- Job: close the front of a power supply's steel case, let in 4.4 l/s of air and carry the pull handle.
- Datum (mm): x from centreline, y rearward from the outer face, z from the case's underside.
- Case inside: x ±24.45, z 0.8 to 39.2.
- M2.5 screws enter through both walls at y 5.7, z 23.5 and 33, and through the floor at x 13.6, y 5.7.
- Feed connector passing through: x -23.8 to 5.4, z 5.6 to 18.5.
- Latch strip along the right wall: z 2 to 14 behind, z 2 to 10 where it passes through. It moves inward and must be stopped at x 20.
- Handle: M3 screws at x 11.7, z 7.5 and 32.5; pull 100 N. Behind the panel, a 1.6 mm steel doubler under each screw head spreads the load along the nearest bend.
- Light pipes, 2 mm round: x 17.5, z 29.4 and 33.6.
- Air openings must stop a 5 mm ball.
- Indoor air; 20,000 a year.

Connector, latch, handle and lamps claim much of this face, and air gets the rest. The panel is 0.8 mm galvanised steel from a progressive die.

- 67 hexagonal vents, 2.55 mm across flats, open 377 mm2, so air enters at 12 m/s. The webs between vents are at least 0.82 mm, just over the sheet's thickness, which punching needs. Beside the lower relief of the right flange, one vent leaves only 0.5 mm; this must be tested.
- The connector's opening leaves 0.3 mm around it and runs out to the left edge.
- The notch at the lower right lets the strip through; its edge at x 20 is the stop.
- Side flanges, 9.6 mm deep, carry drawn M2.5 collars. The left one begins above the connector, the right one at z 14.5, above the strip.
- A 12 mm flange at the bottom takes the floor screw, close to the handle's lower leg. A wide top flange lies under the cover.

CAD program (FreeCAD, mm):

```python
"""Front panel."""

import math

import FreeCAD as App
import Part
from FreeCAD import Vector

WIDTH = 50.5
HEIGHT = 40
T, BEND_R = 0.8, 0.8  # sheet, inner bend radius
ROOT = BEND_R + 1.5 * T  # a bend relief reaches so far from the outer corner
WALL_X = WIDTH / 2 - T
ROOF_Z = HEIGHT - T
SIDES = (-1, 1)
FLANGE, FLANGE_SCREW = 9.6, 5.7  # depth of the flanges, and their screws' distance, from the panel's outer face
CASE_THREAD = 2.5
COLLAR = 0.9
PANEL_SCREW_Z = 23.5
EAR_SCREW_Z = 33
VENT, VENT_DX, VENT_DZ, VENT_TOP = 2.55, 2.92, 3.4, 33
VENT_ROWS = [(0, 3)] * 10 + [(1, 6), (2, 6), (1, 6), (2, 7), (2, 5)]  # first and last hole of each column
HANDLE_X = 4 * VENT_DX
HANDLE_ZS = (7.5, 32.5)
LAMP_X, LAMP_ZS, LAMP_D = 6 * VENT_DX, (29.4, 33.6), 2
FOOT_X, FOOT_WIDTH = 13.6, 12  # the panel's bottom flange
BLADE_Z = 2
BLADE_HEIGHT = 12
LATCH_STOP_X = 20
LATCH_NOTCH_Z = 10.4
PLUG_X = -9.2
HEADER_WIDTH = 29.2
HEADER_TOP = 18.5
BOARD_Z = 4
BOARD_T = 1.6
BOARD_TOP = BOARD_Z + BOARD_T


def span(xs, ys, zs):
    """A box between limits."""
    size = [b - a for a, b in (xs, ys, zs)]
    return Part.makeBox(*size, Vector(xs[0], ys[0], zs[0]))


def flange(body, corner, out, up, width, leg):
    """Folds a leg up from the plate that runs out to this outer corner, with a relief at each end."""
    corner, out, up = Vector(*corner), Vector(*out), Vector(*up)
    along = out.cross(up)

    def section(x, y, end):
        return corner + out * x + up * y - along * end

    end = width / 2 + T
    corners = [(-ROOT, 0), (ROOT, 0), (ROOT, T), (-ROOT, T), (-ROOT, 0)]
    outline = Part.makePolygon([section(x, y, end) for x, y in corners])
    relief = Part.Face(outline).extrude(along * (2 * end))

    def point(x, y):
        return section(x, y, width / 2)

    def bend_middle(radius):
        d = radius * math.sqrt(0.5)
        return point(-BEND_R - T + d, BEND_R + T - d)

    p1 = point(-ROOT, 0)
    p2 = point(-BEND_R - T, 0)
    p3 = point(0, BEND_R + T)
    p4 = point(0, leg)
    p5 = point(-T, leg)
    p6 = point(-T, T + BEND_R)
    p7 = point(-T - BEND_R, T)
    p8 = point(-ROOT, T)
    edges = [
        Part.LineSegment(p1, p2),
        Part.Arc(p2, bend_middle(BEND_R + T), p3),
        Part.LineSegment(p3, p4),
        Part.LineSegment(p4, p5),
        Part.LineSegment(p5, p6),
        Part.Arc(p6, bend_middle(BEND_R), p7),
        Part.LineSegment(p7, p8),
        Part.LineSegment(p8, p1),
    ]
    wire = Part.Wire([edge.toShape() for edge in edges])
    bend = Part.Face(wire).extrude(along * width)
    return body.cut(relief).fuse(bend)


def collar(body, place, inward, thread=CASE_THREAD):
    """A drawn and tapped collar, placed on the flange's outer face, pointing inward."""
    boss = Part.makeCylinder((thread + T) / 2, T + COLLAR, place, inward)
    bore = Part.makeCylinder(thread / 2, T + COLLAR, place, inward)
    return body.fuse(boss).cut(bore)


def hexagon(x, z, flats):
    """A hexagonal hole through the plate, with corners to the left and right."""
    r = flats / 2 / math.cos(math.pi / 6)
    points = [Vector(x + r * math.cos(i * math.pi / 3), 0, z + r * math.sin(i * math.pi / 3)) for i in range(6)]
    return Part.Face(Part.makePolygon(points + points[:1])).extrude(Vector(0, T, 0))


def drill(x, z, radius):
    """A round hole through the plate."""
    return Part.makeCylinder(radius, T, Vector(x, 0, z), Vector(0, 1, 0))


vents = [((column - len(VENT_ROWS) // 2) * VENT_DX, VENT_TOP - (row + (0 if column % 2 else 0.5)) * VENT_DZ)
         for column, (first, last) in enumerate(VENT_ROWS) for row in range(first, last + 1)]

# plate with tapped side flanges and a top flange
high = ROOF_Z - ROOT
lows = (HEADER_TOP + 0.3 + T, BLADE_Z + BLADE_HEIGHT + 0.5)
panel = span((-WALL_X, WALL_X), (0, T), (T, high))
for side, low in zip(SIDES, lows):
    panel = flange(panel, (side * WALL_X, 0, (low + high) / 2), (side, 0, 0), (0, 1, 0), high - low, FLANGE)
    for z in (PANEL_SCREW_Z, EAR_SCREW_Z):
        panel = collar(panel, Vector(side * WALL_X, FLANGE_SCREW, z), Vector(-side, 0, 0))
panel = flange(panel, (0, 0, ROOF_Z), (0, 0, 1), (0, 1, 0), 2 * (WALL_X - ROOT), FLANGE)

# bottom flange
panel = flange(panel, (FOOT_X, 0, T), (0, 0, -1), (0, 1, 0), FOOT_WIDTH, FLANGE)
panel = collar(panel, Vector(FOOT_X, FLANGE_SCREW, T), Vector(0, 0, 1))

# openings for the header and the latch
panel = panel.cut(
    span((-WALL_X, PLUG_X + HEADER_WIDTH / 2 + 0.3), (0, T), (BOARD_TOP - 0.3, HEADER_TOP + 0.3))
)
panel = panel.cut(span((LATCH_STOP_X, WALL_X), (0, T), (T, LATCH_NOTCH_Z)))

# vents, lamps and handle screws
holes = [hexagon(x, z, VENT) for x, z in vents]  # VENT is the width across flats
holes += [drill(LAMP_X, z, LAMP_D / 2 + 0.1) for z in LAMP_ZS]
holes += [drill(HANDLE_X, z, 3.2 / 2) for z in HANDLE_ZS]
result = panel.cut(holes).removeSplitter()
Part.show(result)
```
